A wall cabinet outdoors needs a cover that sheds rain, shades the body and lets exhaust air out beneath its edges. Datum: the middle of the body's top face; the wall is behind.

- Body 600 mm wide and 560 mm deep. The shut door's face stands 24.5 mm ahead of the body and its upper edge 15 mm below the body's top; the door must swing freely.
- The wall is 20 mm behind the body.
- Two support beams, 500 mm long and running front to back, end 26.8 mm above the body's top. Their upper flanges lie between 233 and 254 mm either side of the middle, and are welded to this cover.
- Air outlet beneath the edges: 250 cm² or more.
- Wind lifts it with 310 N.
- Water should run off clear of the door and walls.
- 1,500 a year.

The cover reaches 15 mm past the body at the sides and rear and past the door in front. That leaves about 330 cm² open downward for the air and drops the water clear of the walls. At the rear it stops 5 mm short of the wall.

It is 40 mm high, so its lower edge hangs 12 mm below the body's top and still passes 3 mm above the door. Rain has to turn upward to get in.

Front and sides slope at 40° over 20 mm, then drop as a skirt. The rear is a plain flange, which needs one bend instead of two. The middle is flat, so a film of water can stay there.

I use 1.2 mm DC01: a sheared blank, notched on a turret punch and bent on a press brake. The corners are welded and the whole is powder coated after the beams are on.

CAD program (OpenSCAD, mm):

```openscad
// Roof. Origin on the middle of its top. Bevelled in front and at the sides, a plain gable at the wall; corners welded.

$fn = 96;
eps = 0.01;

T = 1.2; // sheet, bent to an inside radius of ROOF_R
SEAM = 0.2; // root gap of butt and corner welds
HALF = 300;
DEPTH = 560;
EAVE = 15;
ROOF_H = 40;
BEVEL = 20;
BEVEL_ANGLE = 40;
ROOF_R = 5;
DOOR_DEPTH = 19;
DOOR_GAP = 5.5;
DOOR_Y = -DOOR_GAP - DOOR_DEPTH;

outer = ROOF_R + T;
drop = BEVEL * tan(BEVEL_ANGLE);
// set-backs of the bends
upper = outer * tan(BEVEL_ANGLE / 2);
lower = outer * tan((90 - BEVEL_ANGLE) / 2);
inset = BEVEL + upper;
half = (DEPTH - DOOR_Y) / 2 + EAVE;
x = HALF + EAVE - inset;
front = inset - half;
rear = half - outer;
slope = BEVEL / cos(BEVEL_ANGLE) - upper - lower;
skirt = ROOF_H - drop - lower;
hip = slope * cos(BEVEL_ANGLE) + ROOF_R * sin(BEVEL_ANGLE) - SEAM;
corner = inset - T - SEAM;

// Point of a bend's profile at radius r and angle a, moved on along the tangent.
function bend_point(r, a, on = 0) =
    [r * sin(a) + on * cos(a), r * cos(a) - on * sin(a) - ROOF_R];

// The bend's ends run into the sheet on both sides by eps.
module bend(angle, left, right) {
    steps = ceil($fn * angle / 360);
    translate([left, 0, 0])
        rotate([90, 0, 90])
            linear_extrude(right - left)
                polygon(concat(
                    [bend_point(ROOF_R, 0, -eps), bend_point(outer, 0, -eps)],
                    [for (i = [0:steps]) bend_point(outer, angle * i / steps)],
                    [bend_point(outer, angle, eps), bend_point(ROOF_R, angle, eps)],
                    [for (i = [steps:-1:0]) bend_point(ROOF_R, angle * i / steps)]
                ));
}

// Bends down from an edge of the underside, and adds a flat; children go on the flat's far edge.
module flange(angle, left, right, outline) {
    bend(angle, left, right);
    translate([0, 0, -ROOF_R])
        rotate([-angle, 0, 0])
            translate([0, 0, ROOF_R]) {
                linear_extrude(T) polygon(outline);
                translate([0, max([for (p = outline) p[1]]), 0]) children();
            }
}

// how far an end runs on at the bevel's root, at its foot and on the skirt
mitre = [ROOF_R * sin(BEVEL_ANGLE) - 3 * SEAM, hip, corner];
butt = [ROOF_R - SEAM, ROOF_R - SEAM, ROOF_R - SEAM];

// turn, out, left, right, start, end
sides = [
    [180, -front, -x, x, mitre, mitre],
    [90, x, front, rear, mitre, butt],
    [-90, x, -rear, -front, butt, mitre],
];

gable = [
    [x + upper + outer / tan(BEVEL_ANGLE), 0],
    [HALF + EAVE, drop - outer],
    [HALF + EAVE, ROOF_H - outer],
];

module roof() {
    translate([-x, front, -T]) cube([2 * x, rear - front, T]);

    for (side = sides) {
        left = side[2];
        right = side[3];
        a = [for (on = side[4]) left - on];
        b = [for (on = side[5]) right + on];
        rotate([0, 0, side[0]])
            translate([0, side[1], -T])
                flange(BEVEL_ANGLE, left, right,
                       [[a[0], 0], [b[0], 0], [b[1], slope], [a[1], slope]])
                    flange(90 - BEVEL_ANGLE, a[1], b[1],
                           [[a[2], 0], [b[2], 0], [b[2], skirt], [a[2], skirt]]);
    }

    translate([0, rear, -T])
        flange(90, -x, x,
               concat(gable, [for (i = [len(gable) - 1:-1:0]) [-gable[i][0], gable[i][1]]]));
}

roof();
```
